The body of a 1U rack router, 443 wide, 193 deep, 43.5 high. It carries everything and hangs from front ears (34 N at mid-depth). 20,000 a year. Millimetres: x from left, y from front, z from underside.

- Board top z7.6. Ports: twelve 14.5x9.45 at x40.5+20k; 25.4 high at x20.5 (14.5 wide) and x286 (16.6).
- Light bars 2.8 square, ±5 from each port, z21.2; button Ø3.4 x300 z11.3; lamps Ø2.9 x307.5 z10.9+5.08k.
- Front air inlet.
- Rear: 40 mm fans x276, x371.5, z22; C14 inlets x331.5, x411.5, z20, each snapped through the wall and a 1 mm cord-bail bracket inside it, whose two eyes (1 thick, 6 high) stand out through the wall 16.2–17.2 either side of the inlet's middle; sink, M2.5 x160±75.1, z9/z34; its 6 mm pipes drop in, x98–224, z15.8.
- Ears: M4, y9/y34, z9.25/z34.25.
- Ø5.4 standoffs: board x10.5/90.5/190.5/270.5 y59, x10.5/116/190.5/306 y146, x306 y26/75; coolers x92±25, x160±25, y112±16; supplies x349±22.2, x409±22.2, y90±47.6.
- M4 studs: x323.5/403.5 y158, x30 y182.
- Flush removable lid, M3 screws.

One blank of 1 mm galvanised steel makes floor, sides, rear and front, so the front face has no seam beside the ports. It is stamped, folded and powder coated. Port openings leave 0.35 mm all round, and 1.8 mm under the latches of the single cages.

Above the ports, sixty slanted slots 2.8 mm wide give about 1,200 mm² for air; they shorten over the two tall blocks. Honeycombs of 4.8 mm hexagons cover the fan bores. The rear wall has a notch open at the top, so pipes already joined to the sink can be lowered in.

The weight puts under 30 N on each ear screw. The sheet alone is too thin to thread, so drawn collars make the M3 and M4 threads 2.1 mm long.

For a flush lid, the side walls step in by 1.2 mm near the top, and four tabs sunk as deep reach 6.5 mm behind the front ledge. Small pips on tabs and walls, 0.24 mm high in a 0.2 mm gap, press on the lid for contact.

The model, in build123d:

```python
"""Tray."""

import math
from build123d import *

UP = (Align.CENTER, Align.CENTER, Align.MIN)
FOOT = (Align.CENTER, Align.MIN)
W, REAR, H = 443, 193, 43.5  # REAR: outside of the rear wall
T, R = 1, 0.8  # sheet and inside bend radius
BEND = T + R
LAP = 0.2  # between the cover and the faces that it laps
STEP = T + LAP
D = REAR + STEP
LEDGE, SEAM = 14, 0.3  # the front wall's top flange; gap between flush sheets
SKIRT, SKIRT_STEP = 34, (40, 38)  # lower edge of the cover; where it steps up over the ear holes
JOG = 30  # angle of the joggles that step a sheet in
JOG_RUN = STEP / math.tan(math.radians(JOG))
JOG_END = (R + T / 2) * math.tan(math.radians(JOG / 2))
TAB_PITCH, TAB_W, TAB_L = 58.5, 56, 6.5  # four sunk tabs carry the cover's front edge
TABS = [W / 2 + k * TAB_PITCH for k in (-3, -1, 1, 3)]
PIP, PIP_H, PIP_PITCH = 2, LAP + 0.04, 24  # bare contact pips on the tray's tabs and laps press on the cover
EAR_HOLES = [(y, H / 2 + dz) for y in (9, 34) for dz in (-12.5, 12.5)]  # for rack ears
COLLAR, SUNK = {2.5: 1, 3: 1.1, 4: 1.1}, 0.7  # height of tapped collars by thread, and depth of countersinks
SCREW_Y, SCREW_Z = 94.5, 38.2
FAN_HEAD = 5.9
STANDOFF, PCB_T = 6, 1.6
PCB = STANDOFF + PCB_T  # top of the board
PORT_PITCH, PORT_PLAY = 20, 0.35
PORTS = [40.5 + PORT_PITCH * k for k in range(12)]
STACK_X, JACK_X, STACK_H = 20.5, 286, 25.4
JACK_W = 16.6
WINDOW, WINDOW_DX, WINDOW_Z = 3.4, 5, 21.2
RESET_X, RESET_Z = 300, PCB + 3.7
LAMP_X, LAMP_Z = 307.5, [PCB + 3.3 + 5.08 * k for k in range(4)]
VENT_X, VENT_PITCH, VENT_COUNT, VENT_W, VENT_SLANT, VENT_TOP = 14.2, 4.73, 60, 2.8, 20, 39
VENT_LEFT, VENT_H, VENT_RIGHT = (2.5,) * 5 + (2.8, 4, 5.7, 7.5), 8.8, (7.5, 5.7, 4, 2.8) + (2.5,) * 5
BAY_W = 14
BAY_H = 8.95
CAGE_T = 0.25
CAGE_W, CAGE_H = BAY_W + 2 * CAGE_T, BAY_H + 2 * CAGE_T
SLIT = 0.4
LATCH_W = 5.6
LATCH_DROP = 1.8
PCB_SCREWS = [(x, 59) for x in (10.5, 90.5, 190.5, 270.5)] + [(x, 146) for x in (10.5, 116, 190.5, 306)] + [(306, 26), (306, 75)]
CHIP_Y = 112
CHIPS = CPU, HUB = (160, CHIP_Y), (92, CHIP_Y)  # the processor and the port chip, each under a cooler
ARMS = (25, 16)
CHIP_H = 2.5
PAD_T = 0.2
PLATE = PCB + CHIP_H + PAD_T  # underside of the spreaders
SPRUNG = [(x + i * ARMS[0], y + j * ARMS[1]) for x, y in CHIPS for i in (-1, 1) for j in (-1, 1)]
SPREADER_H = 5.5
TUBE = 6
TUBE_END = 64
TUBE_Z = PLATE + SPREADER_H
SINK_X = CPU[0]
FINS = 23
FIN_PITCH = 7.15
SINK_SCREWS = [(side * (FINS - 2) / 2 * FIN_PITCH, z) for side in (-1, 1) for z in (9, 34)]  # from outside, between the fins
INLETS, INLET_Z, INLET_CUT = (331.5, 411.5), 20, (27.5, 20)
EYE_X = 16.2
EYE_W = 6
EYE_PLAY = 0.2
FANS = (276, 371.5)
FAN_Z = 22
FAN_P = 32
FAN_SCREWS = [(x + i * FAN_P / 2, FAN_Z + j * FAN_P / 2) for x in FANS for i in (-1, 1) for j in (-1, 1)]
GRILLE_PITCH = 5.8
GRILLE_HOLE = 4.8
REAR_SCREWS, REAR_PIPS = (60, 248, *INLETS), (16, 44, 74, 304, 344, 399, 430)
SUPPLIES = (349, 409)
SUPPLY_Y = 90
SUPPLY_HOLES = (44.45, 95.25)
SUPPLY_POSTS = [(x + i * SUPPLY_HOLES[0] / 2, SUPPLY_Y + j * SUPPLY_HOLES[1] / 2) for x in SUPPLIES for i in (-1, 1) for j in (-1, 1)]
STUDS = [(x - 8, 158) for x in INLETS] + [(30, 182)]
STANDOFFS = PCB_SCREWS + SPRUNG + SUPPLY_POSTS
CLINCH = 5.4


def across(y):
    """The upright plane at y; it faces the front."""
    return Plane.XZ.offset(-y)


def block(x0, x1, y0, y1, z0, z1):
    return Solid.make_box(x1 - x0, y1 - y0, z1 - z0, Plane((x0, y0, z0)))


def bent(plane, path, width, t=T, r=R):
    """A strip of sheet whose middle follows path in plane."""
    with BuildPart() as strip:
        with BuildSketch(plane):
            with BuildLine():
                FilletPolyline(*path, radius=r + t / 2)
            trace(line_width=t)
        extrude(amount=width)
    return strip.part


def tapped_collar(d):
    with BuildPart() as collar:
        Cylinder((d + T) / 2, COLLAR[d], align=UP)
        Hole(d / 2)
    return collar.part


def countersink(head):
    return Solid.make_cone(head / 2, head / 2 - SUNK, SUNK)


def dimple(d, h):
    return Solid.make_cone(d / 2 + h, d / 2, h)


def vents():
    """Slanted slots; they shorten over the two stacked ports."""
    heights = [*VENT_LEFT, *[VENT_H] * (VENT_COUNT - len(VENT_LEFT + VENT_RIGHT)), *VENT_RIGHT]
    with BuildSketch() as slots:
        for k, h in enumerate(heights):
            lean = h * math.tan(math.radians(VENT_SLANT))
            with Locations((VENT_X + k * VENT_PITCH - VENT_W / 2, VENT_TOP)):
                Polygon((0, 0), (-lean, -h), (VENT_W - lean, -h), (VENT_W, 0), align=None)
        fillet(slots.vertices(), 0.5)
    return slots.sketch


def grille():
    """A honeycomb over the whole bore of one fan."""
    rows = range(-3, 4)
    with BuildSketch() as holes:
        with Locations(*[((i + j / 2) * GRILLE_PITCH, j * GRILLE_PITCH * math.sin(math.pi / 3)) for i in rows for j in rows if i + j in rows]):
            RegularPolygon(GRILLE_HOLE / 2, 6, major_radius=False, rotation=30)
        fillet(holes.vertices(), 0.5)
    return holes.sketch


def inlet_cut():  # IEC 60320 C14
    """The inlet's snaps pass through the two notches; the bail bracket and its eyes close them."""
    with BuildSketch() as cut:
        Rectangle(*INLET_CUT)
        Rectangle(2 * (EYE_X + T + EYE_PLAY), EYE_W + 2 * EYE_PLAY)
        fillet(cut.vertices(), 0.5)
    return cut.sketch


def tray_shell():
    """Floor, walls and openings of the tray, without its collars, countersinks and pips."""
    mid, jog = T / 2, SKIRT - JOG_RUN - JOG_END
    side_y, step_y, step_z = LEDGE + T, SKIRT_STEP[0] - SEAM, SKIRT_STEP[1] - SEAM
    lap_y, tab_y = step_y + step_z - jog + 1, LEDGE + SEAM - JOG_END - JOG_RUN
    with BuildPart() as side:
        add(bent(across(side_y), [(2 * BEND, mid), (mid, mid), (mid, jog), (mid + STEP, jog + JOG_RUN), (mid + STEP, H - BEND)], side_y + BEND - REAR))
        add(block(0, BEND + T, 0, lap_y + T, jog - T, H), mode=Mode.SUBTRACT)
        with BuildSketch(Plane.YZ):  # flush under the rack ear
            Polygon((side_y, jog - T), (lap_y, jog - T), (lap_y, jog - 1), (step_y, step_z), (side_y + 1, step_z), (side_y, step_z - 1), align=None)
        extrude(amount=T)
        add(block(0, T, REAR - BEND, REAR, BEND, H / 2))
        add(bent(Plane.XY.offset(BEND), [(2 * BEND, mid), (mid, mid), (mid, side_y - T)], H - 2 * BEND))  # the front wall's wing
        add([block(0, BEND, BEND, side_y - T, 0, T), block(0, BEND, BEND, LEDGE, H - T, H)])
        with BuildSketch(Plane.YZ):
            with Locations(*EAR_HOLES):
                Circle(2)
            with Locations((SCREW_Y, SCREW_Z)):
                Circle(1.5)
        extrude(amount=T + STEP, mode=Mode.SUBTRACT)
    with BuildPart() as tray:
        add(bent(Plane.YZ.offset(BEND), [(LEDGE, H - mid), (mid, H - mid), (mid, mid), (REAR - mid, mid), (REAR - mid, H - BEND)], W - 2 * BEND))
        add([side.part, side.part.mirror(Plane.YZ.offset(W / 2))])
        reliefs = [(side_y - T, side_y, 0, T), (0, BEND, 0, BEND), (0, BEND, H - BEND, H), (REAR - BEND, REAR, 0, BEND)]
        add([block(x - T, x + T, *relief) for x in (BEND, W - BEND) for relief in reliefs], mode=Mode.SUBTRACT)
        for x in TABS:
            add(block(x - TAB_W / 2 - T, x + TAB_W / 2 + T, tab_y - T, LEDGE, H - T, H), mode=Mode.SUBTRACT)
            add(bent(Plane.YZ.offset(x - TAB_W / 2), [(tab_y - T, H - mid), (tab_y, H - mid), (tab_y + JOG_RUN, H - mid - STEP), (LEDGE + TAB_L, H - mid - STEP)], TAB_W))
        with BuildSketch(across(T)):
            add(vents())
            with Locations(*[(x, PCB + CAGE_H / 2) for x in PORTS]):
                Rectangle(CAGE_W + 2 * PORT_PLAY, CAGE_H + 2 * PORT_PLAY)
                with Locations((0, -CAGE_H / 2)):
                    Rectangle(LATCH_W + 2 * SLIT, 2 * LATCH_DROP)
            with Locations(*[(x + dx, WINDOW_Z) for x in PORTS for dx in (-WINDOW_DX, WINDOW_DX)]):
                Rectangle(WINDOW, WINDOW)
            for x, w in ((STACK_X, CAGE_W), (JACK_X, JACK_W)):
                with Locations((x, PCB + STACK_H / 2)):
                    Rectangle(w + 2 * PORT_PLAY, STACK_H + 2 * PORT_PLAY)
            with Locations((RESET_X, RESET_Z)):
                Circle(2)
            with Locations(*[(LAMP_X, z) for z in LAMP_Z]):
                Circle(1.75)
        extrude(amount=T, mode=Mode.SUBTRACT)
        with BuildSketch(across(REAR)):
            with Locations((SINK_X, TUBE_Z - TUBE)):
                Rectangle(2 * TUBE_END + 8, H, align=FOOT)  # the heat pipes drop in here
            with Locations(*[(SINK_X + dx, z) for dx, z in SINK_SCREWS]):
                Circle(1.25)
            with Locations(*[(x, INLET_Z) for x in INLETS]):
                add(inlet_cut())
            with Locations(*[(x, FAN_Z) for x in FANS]):
                add(grille())
            with Locations(*FAN_SCREWS):
                Circle(FAN_HEAD / 2 - SUNK)  # 40 mm fan
            with Locations(*[(x, SCREW_Z) for x in REAR_SCREWS]):
                Circle(1.5)
        extrude(amount=T, mode=Mode.SUBTRACT)
        with BuildSketch():
            with Locations(*STANDOFFS):
                Circle(CLINCH / 2)
            with Locations(*STUDS):
                Circle(2)
        extrude(amount=T, mode=Mode.SUBTRACT)
    return tray.part


def side_seats(inset, y, z):
    return [Plane((inset, y, z), z_dir=(1, 0, 0)).location, Plane((W - inset, y, z), z_dir=(-1, 0, 0)).location]


def rear_seat(x, y, z):
    return Plane((x, y, z), z_dir=(0, -1, 0)).location


def cover_seats(inset):
    return side_seats(inset, SCREW_Y, SCREW_Z) + [rear_seat(x, D - inset, SCREW_Z) for x in REAR_SCREWS]


EAR_SEATS = [seat for y, z in EAR_HOLES for seat in side_seats(T, y, z)]
FAN_SEATS = [rear_seat(x, REAR, z) for x, z in FAN_SCREWS]
SINK_SEATS = [rear_seat(SINK_X + dx, REAR - T, z) for dx, z in SINK_SCREWS]
COLLARS = [(EAR_SEATS, 4), (cover_seats(T + STEP), 3), (SINK_SEATS, 2.5)]
PIPS = [seat * Rot(180, 0, 0) for k in range(-2, 4) for seat in side_seats(STEP, SCREW_Y + (k + 0.5) * PIP_PITCH, SCREW_Z)]
PIPS += [rear_seat(x, REAR, SCREW_Z) * Rot(180, 0, 0) for x in REAR_PIPS]
PIPS += [Pos(x + k * PIP_PITCH, LEDGE + TAB_L / 2, H - STEP) for x in TABS for k in (-1, 0, 1)]

with BuildPart() as tray:
    add(tray_shell())
    for seats, d in COLLARS:
        with Locations(*seats):
            add(tapped_collar(d))
    for z, mode in ((0, Mode.ADD), (-T, Mode.SUBTRACT)):
        with Locations(*[seat * Pos(0, 0, z) for seat in PIPS]):
            add(dimple(PIP, PIP_H), mode=mode)
    with Locations(*FAN_SEATS):
        add(countersink(FAN_HEAD), mode=Mode.SUBTRACT)

result = tray.part
```
